- Stops a hand from reaching a turning feed screw through an open hopper, while granulate is poured in and runs down.
- Datum: the hopper's shoulder. The hopper is moulded in copolyester. Inside, the wall tapers from 118 across at 34 above it to 134 at 247 above.
- The feed screw's top is 90.5 below the shoulder.
- ISO 13857: openings up to 20 need 120 to the danger point.
- Grains are 2 to 3 mm; openings should be at least six grains wide.
- Up to 1.5 kg of granulate is poured on it.
- Students must see the grain move below.
- Must not come out without damage.
- 20 a year, indoors.

Holes have to lie between 18, for the grain, and 20, for the hand. I take 19. The disc sits 46 above the shoulder, so its underside is 136.5 from the feed screw, against the 120 asked.

At that height the taper is 118.9 across. A disc of 118.8 drops in from the top and is bonded there. Should the glue let go under the poured grain, the disc wedges only 1.3 lower, still 135 from the feed screw, as long as it lies level. A push on one edge can tip a loose disc, though: it is 118.9 from corner to corner, and the taper has room for that. A hopper with a loose grid must stay out of use until the grid is bonded again. Nineteen holes at a pitch of 23 leave webs of 4 and a rim of just under 4, and open nearly half the area.

Clear acrylic, 5 thick, keeps the view and bonds to the hopper. The laser cuts disc and holes in one pass with no tool to pay for.

CAD program (build123d, mm):

```python
"""Hopper grid. Drops into the tall hopper's taper, and is bonded there. Its underside is z = 0, which lies 46 above the hopper's shoulder."""

import math
from build123d import *

THICK = 5
HOPPER_THROAT = 34
GRID_Z, GRID_HOLE, GRID_PITCH = 46, 19, 23  # a clear grid in the open hopper keeps a hand 136.5 from the feed screw: ISO 13857 asks 120 behind 20
CONE_D, CONE_H, HOPPER_WALL, RIM_T = 124, 33, 3, 4
TALL_HOPPER = (140, 210, 168)
Z = Vector(0, 0, 1)
BASE = (Align.CENTER, Align.CENTER, Align.MIN)
TOP = (Align.CENTER, Align.CENTER, Align.MAX)


def on(at, way=Z, across=None):
    """A place whose z points along way."""
    return Plane(at, x_dir=across, z_dir=way).location


def hole(at, way, d, depth, lead=0.0):
    """A hole into the face that looks along way, with a 45 degree mouth."""
    with Locations(on(at, way)):
        Cylinder(d / 2, depth, align=TOP, mode=Mode.SUBTRACT)
        if lead:
            Cone(d / 2, d / 2 + lead, lead, align=TOP, mode=Mode.SUBTRACT)


FUNNEL = [(HOPPER_THROAT, 1), (92, 16.5), (CONE_D - 2 * HOPPER_WALL, CONE_H + 1)]

(low, foot), (mouth, height, _) = FUNNEL[-1], TALL_HOPPER
d = round(low + (mouth - 2 * HOPPER_WALL - low) * (GRID_Z - foot) / (CONE_H + height + RIM_T - foot) - 0.1, 1)
with BuildPart() as part:
    Cylinder(d / 2, THICK, align=BASE)
    hole((0, 0, THICK), Z, GRID_HOLE, THICK)
    for r, start in ((1, 0), (2, 0), (math.sqrt(3), 30)):
        with PolarLocations(r * GRID_PITCH, 6, start):
            Cylinder(GRID_HOLE / 2, THICK, align=BASE, mode=Mode.SUBTRACT)

result = part.part
```
